Between the tray and the lid of a drone's electrical bay, rain and hose water must be kept out by a soft seal that survives repeated opening. The tray's rim follows (±126, 281), (±174, 356), (±166, 396) and (±118, 420) mm, closed straight across the front, and its wall is 2.5 mm thick. Four screw posts stand inside it at (±146, 352) and (±104, 406), each with a 6 mm stop that holds the lid 1.25 mm above the rim. Water could also run down the screws. One is fitted to each craft, so 400 a year plus spares.

The lid is held by only a few screws, so the seal must close at low force. I use closed-cell foam 2 mm thick; the stops leave it 1.25 mm, a squeeze of 37%. Solid rubber squeezed that far would bow the lid between the screws.

The band is 4 mm wide, measured inward from the rim's outer edge. It covers the 2.5 mm wall with some to spare for hand laying. An adhesive back holds it on the tray when the lid is off.

At each screw the band branches to an eye, 12.6 mm outside and 6.4 mm inside, which fits round the 6 mm stop and seals the screw hole as well. Band and eyes are one piece, so there is no joint to leak. A steel-rule die cuts the whole outline from sheet in one stroke.

CAD program (FreeCAD, mm):

```python
"""Tail seal."""

import FreeCAD as App
import Part
from FreeCAD import Vector
from math import atan2, degrees

BEAM_W = 30
CROSS_Y = 266
SEAL_FREE = 2
SEAL_W = 4
SEAL_STOP = 6
TUB_WALL_Y = CROSS_Y + BEAM_W / 2
TAIL_PLAN = [(174, 356), (166, 396), (118, 420)]
TAIL_SCREWS = [(146, 352), (-146, 352), (104, 406), (-104, 406)]


def both(half):
    """The whole outline of a half that lies on +X."""
    return [*half, *[(-x, y) for x, y in reversed(half)]]


def outline(points):
    return Part.makePolygon([Vector(x, y, 0) for x, y in [*points, points[0]]])


up = Vector(0, 0, SEAL_FREE)
rim = outline(both([(126, TUB_WALL_Y), *TAIL_PLAN]))
plan = Part.Face(rim)
inside = plan.makeOffset2D(-SEAL_W, join=2)
seal = plan.extrude(up).cut(inside.extrude(up))

for x, y in TAIL_SCREWS:
    screw = Vector(x, y, 0)
    bridge = rim.distToShape(Part.Vertex(screw))[1][0][0] - screw
    arm = Part.makeBox(bridge.Length - 1, SEAL_W, SEAL_FREE, Vector(0, -SEAL_W / 2, 0))
    eye = arm.fuse(Part.makeCylinder(SEAL_STOP / 2 + 3.3, SEAL_FREE))
    eye = eye.cut(Part.makeCylinder(SEAL_STOP / 2 + 0.2, SEAL_FREE))
    eye.Placement = App.Placement(screw, App.Rotation(Vector(0, 0, 1), degrees(atan2(bridge.y, bridge.x))))
    seal = seal.fuse(eye)

result = seal.removeSplitter()
Part.show(result)
```
